This gear turns the hollow input of a robot's base gearbox, round a fixed 60 mm cable sleeve, in a greased chamber. Taking the input's flange as z = 0, it sits on that 120 mm flange, which has a 76 mm spigot 3 mm high and six M6 threads, 8.5 mm deep, on 104 mm; it meshes with a 24-tooth pinion of module 2 and 20°, 112 mm off the axis and spanning z 2 to 26, and its far end is steadied by an 80 × 100 × 10 mm bearing at z 31 to 41. It passes 83 N m at peak with losses and turns at up to 920 rpm, play in the mesh must stay near 0.08 mm for years, the chamber is 193 mm across up to z 29, and we need 300 a year.

At 112 mm centres, module 2 leaves 88 teeth for this gear: 2 × (24 + 88) / 2 = 112.

The tooth force is only 83 / 0.088 = 940 N. Wear, not strength, decides the material, because worn flanks would open the play. So it is 16MnCr5, hobbed and case-hardened, with flanks ground afterwards. Each tooth is thinned by 0.04 mm, which gives 0.08 in the mesh with a pinion cut the same way.

The teeth are 20 mm wide, 2 mm inside the pinion's at each end, so small errors in height do not shorten the contact. A 64 mm bore clears the sleeve by 2 mm a side. A 76 mm recess centres the gear on the input, and the six screw heads sink 7 mm, below the face.

The journal is ground to m5, 80.011 to 80.024 mm, a light press in the bearing, against a shoulder at z 31. The bearing's own bore is up to 0.015 mm under 80, so the mean interference is 0.025 mm, and the model shows it by drawing the journal at 80.025 mm.

The model, in FreeCAD:

```python
"""Centre gear."""

import math
import FreeCAD as App
import Part
from FreeCAD import Vector

CLEAR = {3: 3.4, 4: 4.5, 5: 5.5, 6: 6.6, 8: 9, 10: 11, 12: 13.5}
LEAD = 0.5  # lead-in chamfer of seats and spigots
TIGHT = {15: 0.01, 17: 0.01, 40: 0.02, 80: 0.025}  # mean interference of a bearing's inner ring, by its bore: k5 to m5; outer rings slide in H7


def polar(radius, angle):
    return radius * math.cos(math.radians(angle)), radius * math.sin(math.radians(angle))


def ring(circle, count, start=0):
    return [polar(circle / 2, start + 360 * k / count) for k in range(count)]


def turn(corners):
    """Revolves a profile of (radius, height) or (radius, height, fillet) about Z; filleted corners are square."""
    arcs, edges = [], []
    for before, here, after in zip(corners[-1:] + corners, corners, corners[1:] + corners[:1]):
        corner = Vector(here[0], 0, here[1])
        a, b = ((Vector(p[0], 0, p[1]) - corner).normalize() for p in (before, after))
        radius = here[2] if len(here) > 2 else 0
        middle = corner + (a + b) * (radius * (1 - math.sqrt(0.5)))
        arcs.append((corner + a * radius, middle, corner + b * radius, radius))
    for (start, middle, end, radius), following in zip(arcs, arcs[1:] + arcs[:1]):
        if radius:
            edges.append(Part.Arc(start, middle, end).toShape())
        edges.append(Part.LineSegment(end, following[0]).toShape())
    return Part.Face(Part.Wire(edges)).revolve(Vector(0, 0, 0), Vector(0, 0, 1), 360)


SLEEVE_D = 60
MODULE = 2
GEAR_TEETH = 88
BACKLASH = 0.04
GEAR_Z, GEAR_FACE, GEAR_HUB_TOP = 256, (260, 280), 297
GEAR_BEARING = (80, 100, 10)
GEAR_HUB_D, GEAR_PILOT, GEAR_FILLET = 120, (76, 4), 0.5
GEAR_HOLES = ring(104, 6)
GEAR_SUNK = (11, 7)  # counterbore: diameter, depth


def involute(base, radius):
    """The angle by which an involute has turned from its base circle at radius."""
    pressure = math.acos(base / max(radius, base))
    return math.tan(pressure) - pressure


def flank(module, teeth, thin):
    """One flank of a 20 degree tooth from root to tip: radius, and angle from the tooth's middle."""
    pitch = module * teeth / 2
    base, root, tip = pitch * math.cos(math.radians(20)), pitch - 1.25 * module, pitch + module
    half = (math.pi * module / 4 - thin / 2) / pitch + involute(base, pitch)
    start = root + 0.45 * module
    points = [(r, half - involute(base, r)) for r in (start + (tip - start) * k / 4 for k in range(5))]
    return [(root, points[0][1] + 0.36 * module / root), (root + 0.13 * module, points[0][1] + 0.11 * module / root), *points]


def spur_face(teeth, z):
    """The teeth are hobbed here; a gear shop grinds their flanks to this size after hardening"""
    side, edges = flank(MODULE, teeth, BACKLASH), []
    for k in range(teeth):
        up, down = ([Vector(*polar(r, 360 * k / teeth + way * math.degrees(a)), z) for r, a in side] for way in (-1, 1))
        following = Vector(*polar(side[0][0], 360 * (k + 1) / teeth - math.degrees(side[0][1])), z)
        edges += [
            Part.Arc(up[0], up[1], up[2]).toShape(),
            Part.Arc(up[2], up[4], up[6]).toShape(),
            Part.LineSegment(up[6], down[6]).toShape(),
            Part.Arc(down[6], down[4], down[2]).toShape(),
            Part.Arc(down[2], down[1], down[0]).toShape(),
            Part.LineSegment(down[0], following).toShape(),
        ]
    return Part.Face(Part.Wire(edges))


low, high = (z - GEAR_Z for z in GEAR_FACE)
top, journal = GEAR_HUB_TOP - GEAR_Z, (GEAR_BEARING[0] + TIGHT[GEAR_BEARING[0]]) / 2
shoulder, (pilot, deep) = top - GEAR_BEARING[2], GEAR_PILOT

gear = spur_face(GEAR_TEETH, low).extrude(Vector(0, 0, high - low))
hub = turn([
    (0, 0),
    (GEAR_HUB_D / 2, 0),
    (GEAR_HUB_D / 2, low, 1),
    (GEAR_HUB_D / 2 + 2, low),
    (GEAR_HUB_D / 2 + 2, high),
    (journal + 3, high, 1),
    (journal + 3, shoulder),
    (journal, shoulder, GEAR_FILLET),
    (journal, top - LEAD),
    (journal - LEAD, top),
    (0, top),
])
gear = gear.fuse(hub).removeSplitter()
gear = gear.cut(Part.makeCylinder((SLEEVE_D + 4) / 2, top))
gear = gear.cut(turn([(0, 0), (pilot / 2 + LEAD, 0), (pilot / 2, LEAD), (pilot / 2, deep, GEAR_FILLET), (0, deep)]))

wide, sunk = GEAR_SUNK
for x, y in GEAR_HOLES:
    gear = gear.cut(Part.makeCylinder(CLEAR[6] / 2, high, Vector(x, y, 0)))
    gear = gear.cut(Part.makeCylinder(wide / 2, sunk, Vector(x, y, high - sunk)))

result = gear.removeSplitter()
Part.show(result)
```
